One part must turn the piston's axial stroke into the radial stroke of three gripper jaws, 120 degrees apart. Heights are from the finger faces, jaws closed.

The piston's hub ends at height 10.3, is 16.6 mm across with a 0.5 mm chamfer, and carries a 2 mm dowel that projects 1.5 mm at 6.5 mm radius, midway between two jaws. It has three M2 threads at 6.75 mm radius, in line with the jaws. A 9.3 mm tube passes through the middle. The stroke is 3.1 mm forward, towards a cover at height 2.0.

Each jaw has a T-slot, open at both ends, at 40 degrees to the centre line. Its neck is 2.9 mm wide, its head 5.3 mm wide and 2.58 mm thick. The neck starts on the jaw's slanted nose, which lies 9.2 mm from the centre at height 5.3, and is 2.41 mm deep. The housing leaves a round pocket, 16.4 mm across up to height 6.5 and 17.5 mm behind that, and three channels, 6 mm wide, to 22 mm radius and height 11.8.

Closing pulls each jaw with 260 N along the axis, for 10 million cycles.

The sliding faces need a hard skin and the arms a tough core, so the wedge is 16MnCr5: turned, milled, case-hardened, then ground on the hooks and the hub's seat.

It is a 16 mm ring with three arms, each ending in a T-shaped hook. The head is 5 mm wide and 2.5 mm thick, the neck 2.6 mm wide. That leaves 0.04 mm on each driving face, enough for the slot's movement in hardening. With the jaws closed, 5.7 mm of slope is engaged, and 260 / sin 40° = 404 N on about 12 mm² gives 34 MPa.

The arms bend at every grip. They join the ring with 2 mm radii, and the seat and notches have 0.5 mm corner radii.

Past the ring, the arms rise round the hub and centre it. Three M2 screws at 6.75 mm radius have their heads sunk in the front. Three notches take the dowel in any of three positions. The hook tips are chamfered to find their slots.

The part in FreeCAD (millimetres):

```python
"""Wedge."""

from math import asin, cos, degrees, radians, sin, sqrt
import FreeCAD as App
import Part
from FreeCAD import Vector

JAW_ANGLES = (90, 210, 330)
FLAT_ANGLES = tuple((a + 180) % 360 for a in JAW_ANGLES)
FAR_SIDE = JAW_ANGLES[0]
SMALL_EDGE = 0.2
WEDGE_ANGLE = 40
HUB_D = 17.5
RUN_PLAY = 0.1  # of the seat round the piston's hub, on the diameter
TUBE_D = 9.5
WEDGE_Z = 5.3
WEDGE_REAR_Z = 11.5
WEDGE_D = 38
WEDGE_RING_D = 16
WEDGE_BORE_D = 9.7
WEDGE_ROOT_R = 2
WEDGE_FOOT_R = 9  # where the slope under the hook meets the front face
HOOK_W = 5
HOOK_T = 2.5
NECK_W = 2.6
NECK_L = 2.6
HOOK_LEAD = 0.4  # on both sides of the hook's tip, whose point leads it in between the driving faces
WEDGE_SCREW_R = (HUB_D + TUBE_D) / 4
WEDGE_CLEAR_D = 2.2
WEDGE_HEAD_W = 4.2
WEDGE_HEAD_Z = 7.5
WEDGE_NOTCH_W = 2.1  # for the hub's dowel, one between each two arms
WEDGE_NOTCH_Z = 8.5
WEDGE_CORNER_R = 0.5  # in the hub's seat and the notches, where the hardened arms and ring bend at each grip
HUB_Z = 10.3
HUB_PILOT_D = 16.6  # the end of the piston's hub, which the arms centre
WEDGE_SEAT_D = HUB_PILOT_D + RUN_PLAY


def polar(r, angle, z=0):
    return Vector(r * cos(radians(angle)), r * sin(radians(angle)), z)


def turned_to(shapes, angles=(0, 120, 240)):
    """Copies of the shapes, turned about Z to each of the angles."""
    return [s.rotated(Vector(0, 0, 0), Vector(0, 0, 1), a) for a in angles for s in shapes]


def flat_pocket(d, depth, mouth, corner_r):
    """A round, flat-bottomed pocket below z = 0, with a chamfered mouth."""
    # Drawn on -X, so that the seam falls in a notch
    r = d / 2
    lines = Part.makePolygon([
        Vector(-r, 0, corner_r - depth),
        Vector(-r, 0, -mouth),
        Vector(-r - mouth, 0, 0),
        Vector(0, 0, 0),
        Vector(0, 0, -depth),
        Vector(corner_r - r, 0, -depth),
    ])
    middle = Vector(corner_r - r - corner_r * cos(radians(45)), 0, corner_r - depth - corner_r * sin(radians(45)))
    corner = Part.Arc(Vector(corner_r - r, 0, -depth), middle, Vector(-r, 0, corner_r - depth)).toShape()
    section = Part.Face(Part.Wire(lines.Edges + [corner]))
    return section.revolve(Vector(0, 0, 0), Vector(0, 0, 1), 360)


def hook_cuts():
    """What is milled off an arm on +X to leave its T-shaped hook."""
    slope = App.Placement(Vector(WEDGE_FOOT_R, 0, WEDGE_Z), App.Rotation(Vector(0, 1, 0), 90 + WEDGE_ANGLE))
    side_w = HOOK_W - NECK_W / 2
    cuts = [
        Part.makeBox(WEDGE_D, 2 * HOOK_W, WEDGE_RING_D / 2, Vector(-WEDGE_D / 2, -HOOK_W, NECK_L + HOOK_T)),
        Part.makeBox(WEDGE_D, side_w, NECK_L, Vector(-WEDGE_D / 2, -HOOK_W, 0)),
        Part.makeBox(WEDGE_D, side_w, NECK_L, Vector(-WEDGE_D / 2, NECK_W / 2, 0)),
    ]
    return [c.transformed(slope.toMatrix()) for c in cuts]


def wedge_outline():
    """The wedge in plan: a ring with three arms."""
    ring_r = WEDGE_RING_D / 2
    tip_r = WEDGE_D / 2
    half_w = HOOK_W / 2
    root_angle = degrees(asin((half_w + WEDGE_ROOT_R) / (ring_r + WEDGE_ROOT_R)))
    root_centre = polar(ring_r + WEDGE_ROOT_R, root_angle)

    # One side of the arm on +X, from the ring to the tip
    left = [
        polar(ring_r, root_angle),
        root_centre + polar(WEDGE_ROOT_R, 225 + root_angle / 2),
        Vector(root_centre.x, half_w, 0),
        Vector(sqrt(tip_r**2 - half_w**2) - HOOK_LEAD, half_w, 0),
        polar(tip_r, degrees(asin(half_w / tip_r) - HOOK_LEAD / tip_r)),
    ]
    right = [Vector(p.x, -p.y, 0) for p in left]
    arm = [
        Part.Arc(right[0], right[1], right[2]),
        Part.LineSegment(right[2], right[3]),
        Part.LineSegment(right[3], right[4]),
        Part.Arc(right[4], Vector(tip_r, 0, 0), left[4]),
        Part.LineSegment(left[4], left[3]),
        Part.LineSegment(left[3], left[2]),
        Part.Arc(left[2], left[1], left[0]),
        Part.Arc(left[0], polar(ring_r, 60), polar(ring_r, 120 - root_angle)),
    ]
    return Part.Face(Part.Wire(turned_to([c.toShape() for c in arm])))


plan = wedge_outline()
plan.translate(Vector(0, 0, WEDGE_Z))
wedge = plan.extrude(Vector(0, 0, WEDGE_REAR_Z - WEDGE_Z))
wedge = wedge.cut(Part.makeCylinder(WEDGE_BORE_D / 2, WEDGE_REAR_Z))
wedge = wedge.cut(turned_to(hook_cuts()))

# The arms reach past the ring and centre the piston's hub between them
seat = flat_pocket(WEDGE_SEAT_D, WEDGE_REAR_Z - HUB_Z, SMALL_EDGE, WEDGE_CORNER_R)
seat.translate(Vector(0, 0, WEDGE_REAR_Z))
wedge = wedge.cut(seat)

notch = Part.makeBox(WEDGE_RING_D, WEDGE_NOTCH_W, WEDGE_REAR_Z, Vector(0, -WEDGE_NOTCH_W / 2, WEDGE_NOTCH_Z))
notch = notch.makeFillet(WEDGE_CORNER_R, [e for e in notch.Edges if abs(e.Length - WEDGE_RING_D) < 1e-4])
wedge = wedge.cut(turned_to([notch], [angle - FAR_SIDE for angle in FLAT_ANGLES]))

head_r = WEDGE_HEAD_W / 2
slot_lines = Part.makePolygon([
    Vector(WEDGE_SCREW_R, head_r, WEDGE_Z),
    Vector(0, head_r, WEDGE_Z),
    Vector(0, -head_r, WEDGE_Z),
    Vector(WEDGE_SCREW_R, -head_r, WEDGE_Z),
])
slot_end = Part.Arc(
    Vector(WEDGE_SCREW_R, -head_r, WEDGE_Z),
    Vector(WEDGE_SCREW_R + head_r, 0, WEDGE_Z),
    Vector(WEDGE_SCREW_R, head_r, WEDGE_Z),
).toShape()
slot = Part.Face(Part.Wire(slot_lines.Edges + [slot_end])).extrude(Vector(0, 0, WEDGE_HEAD_Z - WEDGE_Z))
for cutter in turned_to([slot]):
    wedge = wedge.cut(cutter)

screw_hole = Part.makeCylinder(WEDGE_CLEAR_D / 2, WEDGE_REAR_Z, Vector(WEDGE_SCREW_R, 0, 0))
wedge = wedge.cut(turned_to([screw_hole]))

result = wedge
Part.show(result)
```
